A robot's trolley coupler nods 25 degrees up and down on a level 20 mm pin at the end of its tow arm. Design the body that joins the coupler's two jaws to that pin; 60 a year, for outdoor use.

Take the pin's axis as datum. The arm's cheeks are 120 mm apart inside. The pin runs in two flanged polymer bushes, 23 mm outside and 7 mm long with their 1.5 mm flange, one at each end of the part. The jaws are flat plates, 20 mm above and below the axis, clamped by M6 screws at 30 mm each side of the middle, 17 mm behind the axis and 20 mm ahead of it. Each cheek has a curved slot at a radius of 27 mm, in which the head of an M8 screw in this part ends the nodding; at rest it's level with the axis, ahead of it. The tow load is 1.5 kN, pull or push.

Everything here is flat faces and straight holes, so a length of 60 × 40 mm flat bar does it: sawn, drilled and tapped in a jig, with only the bush seat reamed. I use 6061, anodised. The bar's 40 mm is the jaws' spacing, so those faces need no milling.

I saw it to 116 mm. With two 1.5 mm flanges that makes 119 between cheeks 120 apart, so the coupler has 1 mm of side play. The 23 mm bore runs right through, which keeps both bushes in line. Each bush takes 750 N on 20 × 5.5 mm, or 7 MPa.

The block reaches from 25 mm behind the axis to 35 mm ahead. The rear screws pass the bore with 2.2 mm of wall, the thinnest place, but those screws only clamp. The front end is longer because it holds the M8 threads for the stop screws at 27 mm. They are 12 mm deep and end well short of the M6 holes.

The part in build123d (millimetres):

```python
"""Pitch block."""

from build123d import *

X = Vector(1, 0, 0)
Z = Vector(0, 0, 1)
ADD, CUT = Mode.ADD, Mode.SUBTRACT
SIDES = (-1, 1)  # left, right; the robot drives along +Y
CLEAR = {3: 3.4, 4: 4.5, 5: 5.5, 6: 6.6, 8: 9, 10: 11}  # clearance holes, ISO 273


def both(points):
    """Points on the right side, and their mirror images before them."""
    return [(side * x, y) for side in SIDES for x, y in points]


EYE_W = 116
BUSH_D = 23
PITCH_STOP_R = 27
JAW_GAP = 40
PITCH_BLOCK_Y, PITCH_BLOCK_HOLES = (-25, 35), both([(30, -17), (30, 20)])


def block(x, y, z, mode=ADD):
    """A box between two values on each axis."""
    with Locations([(sum(x) / 2, sum(y) / 2, sum(z) / 2)]):
        Box(abs(x[1] - x[0]), abs(y[1] - y[0]), abs(z[1] - z[0]), mode=mode)


def span(size, centre=0):
    return centre - size / 2, centre + size / 2


def rods(starts, along, d, length, mode=ADD):
    """Cylinders that run from each start along a direction."""
    with Locations([Plane(Vector(start), z_dir=along) for start in starts]):
        Cylinder(d / 2, length, align=(Align.CENTER, Align.CENTER, Align.MIN), mode=mode)


def holes(points, d, z, depth):
    """Holes from height z, upward, or downward if the depth is negative."""
    rods([(*p, z) for p in points], Z if depth > 0 else -Z, d, abs(depth), CUT)


STOP_THREAD = 12

half = EYE_W / 2
with BuildPart() as part:
    block(span(EYE_W), PITCH_BLOCK_Y, span(JAW_GAP))
    rods([(-half, 0, 0)], X, BUSH_D, EYE_W, CUT)
    holes(PITCH_BLOCK_HOLES, CLEAR[6], -JAW_GAP / 2, JAW_GAP)
    for side in SIDES:
        rods([(side * half, PITCH_STOP_R, 0)], -side * X, 8, STOP_THREAD, CUT)

result = part.part
```
